- Joins one landing leg of a 40 kg sprayer to the underside of its frame.
- Datum: where the leg's axis meets the frame's flat underside.
- The leg is an 18 mm aluminium tube that leans outward by 19 degrees as it goes down. Its end is 3.2 mm from the datum, and an M4 bolt crosses it fore and aft, 36 mm down the leg.
- Two M5 screws go up into the frame, 20 mm fore and aft of the datum and 9.5 mm outboard. Each runs in a steel sleeve, 8 mm across, which stands 4.5 mm out of the frame. The screws' flanged heads are 11.8 mm across and bear on the sleeves.
- Hard landing: 300 N upward, about 10 N m that splays the leg, and about 40 N m fore and aft from drag on the ground.
- Chemicals, mud. 12,000 a year.

At 12,000 a year a moulding pays, and PA6-GF30 takes knocks and most farm chemicals. The part is moulded along the leg's axis, so that the barrel comes straight out of the tool although the flange leans by 19 degrees.

The barrel grips 49 mm of leg, 2.7 tube diameters, to resist both moments. A moulded bore needs draft and would hold the tube at one end only. So the bore is moulded undersize and then bored straight to 18.1 mm, with a small lead-in at the mouth. The wall there is 3 mm. The M4 bolt holds the leg in, and shares the landing load.

The flange is 4.5 mm thick, as much as the steel sleeves stand out, and slips over them with 8.3 mm holes. The screws then clamp the steel sleeves, and the nylon can't creep loose. An upright web on the inboard side ties barrel and flange together. Strength in a hard landing is to be tested.

CAD program (FreeCAD, mm):

```python
"""Leg socket. The origin is the datum; z runs up the leg, 19 degrees off upright, x fore and aft, and y outboard, square to the leg."""

import math
import FreeCAD as App
import Part
from FreeCAD import Vector

DRAFT = 1
LEAD_IN = 0.5
CLEAR = {3: 3.4, 4: 4.5, 5: 5.5}  # clearance holes for M3 to M5
BEAM_Y = 112.5
LEG_BOLT = 20
GEAR_D = 18
LEG_Y = 103
SPLAY = 19
SOCKET_L = 52
SOCKET_T = 4.5
LEG_PIN = 36
SOCKET_HOLE = 8.3  # slips over the two steel sleeves, which stand out of the frame's underside


def tan(degrees):
    return math.tan(math.radians(degrees))


def facet(point, normal):
    return Vector(point), Vector(normal).normalize()


def sides(outline, z, lean):
    """Walls on a convex outline at height z, which lean inward below it by lean degrees (above it, if negative)."""
    pairs = list(zip(outline, outline[1:] + outline[:1]))
    hand = math.copysign(1, sum(a[0] * b[1] - a[1] * b[0] for a, b in pairs))
    return [facet((*a, z), (hand * (b[1] - a[1]), hand * (a[0] - b[0]), -math.dist(a, b) * tan(lean))) for a, b in pairs]


def oblong(x0, x1, y0, y1):
    return [(x0, y0), (x1, y0), (x1, y1), (x0, y1)]


def above(z):
    return [facet((0, 0, z), (0, 0, -1))]


def cell(facets):
    """The convex solid inside these facets."""
    solid = Part.makeBox(200, 200, 200, Vector(-100, -100, -100))
    for point, normal in facets:
        outside = Part.makeBox(1000, 1000, 1000, Vector(-500, -500, 0))
        outside.Placement = App.Placement(point, App.Rotation(Vector(0, 0, 1), normal))
        solid = solid.cut(outside)
    return solid


def pin(at, root, tip, d, draft=0):
    """An upright boss or hole, d across at its tip and wider toward its root."""
    base, way, high = Vector(*at, root), Vector(0, 0, tip - root), abs(tip - root)
    if draft:
        return Part.makeCone(d / 2 + high * tan(draft), d / 2, high, base, way)
    return Part.makeCylinder(d / 2, high, base, way)


def lead_in(z, d):
    """The chamfer at the mouth of a bore that opens downward at this height."""
    return Part.makeCone(d / 2 + LEAD_IN, d / 2 - LEAD_IN, 2 * LEAD_IN, Vector(0, 0, z))


def rod(a, b, d):
    way = Vector(b) - Vector(a)
    return Part.makeCylinder(d / 2, way.Length, Vector(a), way)


SOCKET_FACE = App.Placement(Vector(0, 0, 0), App.Rotation(Vector(1, 0, 0), -SPLAY))
SOCKET_BOLTS = [(x, BEAM_Y - LEG_Y) for x in (-LEG_BOLT, LEG_BOLT)]


def socket_moulding():
    under = SOCKET_FACE.multVec(Vector(0, 0, 1))
    top, low = facet((0, 0, 0), under), facet(under * -SOCKET_T, under * -1)
    plate = cell(sides([(-29, -10), (-25, -15), (25, -15), (29, -10), (29, 13), (25, 18), (-25, 18), (-29, 13)], 0, DRAFT) + [top, low])
    boss = pin((0, 0), 10, -SOCKET_L, GEAR_D + 6, 0.6).common(cell([top]))
    web = cell(sides(oblong(-28, 28, -9, -6), 0, 0.6) + [top] + [facet((way * 28, 0, -4), (way, 0, -0.6)) for way in (-1, 1)] + above(-36))
    return plate.fuse(boss).fuse(web).removeSplitter()


socket = socket_moulding()
socket = socket.cut(pin((0, 0), -SOCKET_L, 10, GEAR_D + 0.1))
socket = socket.cut(lead_in(-SOCKET_L, GEAR_D + 0.1))
socket = socket.cut(rod((-20, 0, -LEG_PIN), (20, 0, -LEG_PIN), CLEAR[4]))
for at in SOCKET_BOLTS:
    socket = socket.cut(pin(at, 1, -SOCKET_T - 1, SOCKET_HOLE).transformed(SOCKET_FACE.toMatrix()))

result = socket.removeSplitter()
Part.show(result)
```
